A torch hose enters a robot's elbow through a window in its top. This part is the lower, rear half of a two-part guide there. Datum: where the hose's axis meets the flat pad round the window; x forward, in mm.
- Hose 22 in diameter, coming down from behind at 50° to the pad. It must slide and twist as the wrist moves, and never rub on the window's metal edge.
- Window: x −18 to 38, y ±17.
- Four M6 threads at x −20 and 36, y ±25.5, shared with the upper half, whose 8 thick plate lies on top.
- The halves part along the hose's axis.
- The hose's end fitting, 28 across, must pass with this half in place.
- Dust should stay out.
- One per robot, 200 robots a year.

A slanted seat on a flat plate would need slides in a mould, and 200 a year would not repay them. Sintered PA12 needs no tool, and the hose slides well on it.

The plate is 5 mm thick and 78 × 70 mm, so it covers the window by at least 9 mm all round. On it stands half of a 32 mm square boss, cut along the hose's axis and reaching 38 mm up it. The seat is 23 mm in diameter. That leaves the 22 mm hose free to slide and turn, with 4.5 mm of nylon at the sides. The seat's upper mouth flares by 1 mm so that its edge does not cut the sheath. The lower end has no flare: the plate ends there, at the pad, in a 50° edge that the hose would rub on if it were left sharp. That edge is rounded to a radius of 1 mm. The rounding runs 2.1 mm back along the underside and stops 0.8 mm short of the window's metal edge, which stays covered.

In front of the seat the plate has an opening 30 mm wide, running 26 mm forward from the axis, measured square to the hose. The 28 mm fitting goes through there, and the hose then drops back into its seat before the upper half closes over it. The screws pass through 6.6 mm holes.

Fine dust would get in by the 0.5 mm gap all round the hose, which grows to 1 mm above it when the hose lies in its seat. A felt ring, 20 mm in the bore, 32 mm outside and 3 mm thick, closes it: even above the hose it still presses by 0.5 mm. It is cut in two along the parting, and one piece is glued to the upper end of this half of the boss. The upper half's designer is asked to glue the other piece to that half, so that it still lifts off and the fitting still passes when the hose is changed.

The model, in build123d:

```python
"""Port wedge. Carries the hose clear of the window's edge; the hose's end passes the opening in front of the seat."""

import math
from collections import namedtuple
from build123d import *

STOCK = 3
LEAD_IN = 0.6
PITCH = {3: 0.5, 4: 0.7, 5: 0.8, 6: 1.0, 8: 1.25, 10: 1.5, 12: 1.75, 16: 2.0, 20: 2.5}
TAP_DRILL = {3: 2.5, 4: 3.3, 5: 4.2, 6: 5.0, 8: 6.8, 10: 8.5, 12: 10.2, 16: 14.0, 20: 17.5}
CLEARANCE = {3: 3.4, 4: 4.5, 5: 5.5, 6: 6.6, 8: 9, 10: 11, 12: 13.5, 16: 18}
COUNTERBORE = {3: 6.5, 4: 8, 5: 10, 6: 12, 8: 15, 10: 18, 12: 28, 16: 30}
DRILL_POINT = 140


def top(z, x=0, y=0):
    return Plane((x, y, z), (1, 0, 0), (0, 0, 1))


def opposite(plane, behind=0):
    """The face that looks the other way, so far behind this one."""
    return Plane(plane.origin - plane.z_dir * behind, plane.x_dir, -plane.z_dir)


def flipped(points):
    """The same points or corners, as the opposite face sees them."""
    return [(u, -v, *rest) for u, v, *rest in reversed(points)]


def grid(us, vs):
    return [(u, v) for u in us for v in vs]


def both(size, about=0):
    return about - size, about + size


def oblong(u0, u1, v0, v1, r):
    """An outline is a list of corners (centre u, centre v, radius), anticlockwise; a hollow corner has a negative radius."""
    return [(u0 + r, v0 + r, r), (u1 - r, v0 + r, r), (u1 - r, v1 - r, r), (u0 + r, v1 - r, r)]


def disc(d, u=0, v=0):
    return [(u, v, d / 2)]


def tangents(corners, grow=0.0):
    """The straight line from each corner of an outline to the next."""
    lines = []
    for (au, av, ar), (bu, bv, br) in zip(corners, [*corners[1:], corners[0]]):
        out = math.atan2(bv - av, bu - au) - math.acos((ar - br) / math.hypot(bu - au, bv - av))
        lines.append([(u + (r + grow) * math.cos(out), v + (r + grow) * math.sin(out)) for u, v, r in ((au, av, ar), (bu, bv, br))])
    return lines


Facing = namedtuple("Facing", "at us vs stock", defaults=[2 * STOCK])
Seat = namedtuple("Seat", "at d depth cored above lead", defaults=[0, 0, LEAD_IN])
BackFace = namedtuple("BackFace", "at d width through")  # a face inside a wall, cut by a disc that comes through the wall's bore
Pocket = namedtuple("Pocket", "at corners depth above", defaults=[0])
Holes = namedtuple("Holes", "at points d depth kind above", defaults=["through", 0])


class Screws(namedtuple("Screws", "at points d length grip head", defaults=["Cap screw"])):
    """A set of screws. at: the joint face, looking toward the heads; grip: from there to under the heads."""

    def tapped(self, through=0):
        if through:
            return Holes(self.at, self.points, self.d, through, "tapped through")
        return Holes(self.at, self.points, self.d, math.ceil(self.length - self.grip + 2 * PITCH[self.d]), "tapped")

    def cleared(self, beyond=0):
        return Holes(opposite(self.at), flipped(self.points), CLEARANCE[self.d], self.grip + beyond)

    def sunk(self, depth, above=0):
        face = self.at.offset(self.grip + depth)
        return [Holes(face, self.points, COUNTERBORE[self.d], depth, "flat", above), Holes(face.offset(-depth), self.points, CLEARANCE[self.d], self.grip)]

    def on(self, face):
        return self._replace(at=face)


HOSE = 22
CLAMP_WASHER = (6.4, 18, 1.6)
CLAMP_SPAN = 34
CLAMP_FOOT = 5
CLAMP_EAR = 8
CLAMP_SCREWS = Screws(top(0), grid(both(CLAMP_SPAN), [0]), 6, 25, CLAMP_FOOT + CLAMP_EAR + CLAMP_WASHER[2])
HOSE_SLANT = 50
PORT_BOSS = 32
PORT_LENGTH = 38
PORT_AXIS = Plane(Rot(0, HOSE_SLANT - 90, 0))
PORT_BORE, PORT_WIDTH, PORT_ENDS = HOSE + 1, 70, (-31, 47)
PORT_PLATE, PORT_SCREWS = oblong(*PORT_ENDS, *both(PORT_WIDTH / 2), 9), CLAMP_SCREWS._replace(points=grid((-20, 36), both(25.5)))


def outline(corners, at=Plane.XY, grow=0.0):
    with BuildSketch(at) as sketch:
        if len(corners) == 1:
            with Locations(corners[0][:2]):
                Circle(corners[0][2] + grow)
        else:
            with BuildLine():
                sides = [Line(*ends) for ends in tangents(corners, grow)]
                for side, following in zip(sides, [*sides[1:], sides[0]]):
                    TangentArc(side @ 1, following @ 0, tangent=side % 1)
            make_face()
    return sketch.sketch.face()


def prism(corners, at, z0, z1, mode=Mode.ADD, grow=0.0):
    return extrude(outline(corners, at.offset(z0), grow), z1 - z0, dir=at.z_dir, mode=mode)


def spun(profile, at=Plane.XY):
    """A profile of (radius, z) or (radius, z, corner radius), revolved about the plane's normal."""
    with BuildPart() as round_part:
        with BuildSketch(Plane(at.origin, at.y_dir, at.x_dir)) as sketch:
            Polygon(*[point[:2] for point in profile], align=None)
            for r, z, corner in (point for point in profile if len(point) == 3):
                fillet(sketch.vertices().sort_by_distance((r, z, 0))[0], corner)
        revolve(axis=Axis(at.origin, at.z_dir))
    return round_part.part


def drill_point(d):
    return d / 2 / math.tan(math.radians(DRILL_POINT / 2))


def pilot_drill(holes):
    """Diameter and full depth of the drill that goes before a tap or reamer in a blind hole."""
    if holes.kind.startswith("tapped"):
        return TAP_DRILL[holes.d], holes.depth + 2 * PITCH[holes.d]
    return holes.d - 0.2, holes.depth + 1


def removed(cut):
    """The room that a machined feature leaves."""
    if isinstance(cut, Facing):
        return [cut.at * Solid.make_box(abs(cut.us[1] - cut.us[0]), cut.vs[1] - cut.vs[0], cut.stock, top(0, min(cut.us), cut.vs[0]))]
    if isinstance(cut, Pocket):
        return [prism(cut.corners, cut.at, -cut.depth, cut.above, Mode.PRIVATE)]
    if isinstance(cut, BackFace):
        return [prism(disc(cut.d), cut.at, -cut.width, 0, Mode.PRIVATE)]
    r = cut.d / 2
    floor, mouth = [(0, -cut.depth), (r, -cut.depth)], [(r, cut.above), (0, cut.above)]
    if isinstance(cut, Seat):
        return [spun(floor + ([(r, -cut.lead), (r + cut.lead, 0), (0, 0)] if cut.lead else mouth), cut.at)]
    if cut.kind in ("tapped", "reamed blind"):
        d, depth = pilot_drill(cut)
        floor = [(0, -depth - drill_point(d)), (d / 2, -depth), (d / 2, -cut.depth), (r, -cut.depth)]
    hole = spun(floor + mouth)
    return [cut.at.location * Pos(*point) * hole for point in cut.points]


def machine(cuts):
    for cut in cuts:
        add(removed(cut), mode=Mode.SUBTRACT)


def flared_seat(d, at, z0, z1):
    """The room for a hose or cable in a clamp or guide."""
    seat = d / 2
    return spun([(0, z0), (seat + 1, z0), (seat, z0 + 3), (seat, z1 - 3), (seat + 1, z1), (0, z1)], at)


def port_half(z0, z1, side):
    """A plate with the rear (-1) or front (1) half of the slanted boss."""
    with BuildPart() as half:
        prism(oblong(*both(PORT_BOSS / 2), *both(PORT_BOSS / 2), 10), PORT_AXIS, -PORT_BOSS, PORT_LENGTH)
        split(bisect_by=Plane((0, 0, 0), z_dir=side * PORT_AXIS.x_dir))
        split(bisect_by=top(z0))
        prism(PORT_PLATE, Plane.XY, z0, z1)
        add(flared_seat(PORT_BORE, PORT_AXIS, -PORT_BOSS, PORT_LENGTH), mode=Mode.SUBTRACT)
        machine([PORT_SCREWS.cleared()])
    return half.part


with BuildPart() as wedge:
    add(port_half(0, CLAMP_FOOT, -1))
    # The seat's lower edge is rounded for the hose, while it is still a whole ellipse
    fillet(wedge.edges().filter_by_position(Axis.Z, -0.1, 0.1).sort_by_distance((0, 0, 0))[0], 1)
    prism(oblong(0, 26, -15, 15, 4), PORT_AXIS, -PORT_BOSS, PORT_LENGTH, Mode.SUBTRACT)

result = wedge.part  # half of a felt ring, glued to the boss's upper end, is not drawn
```
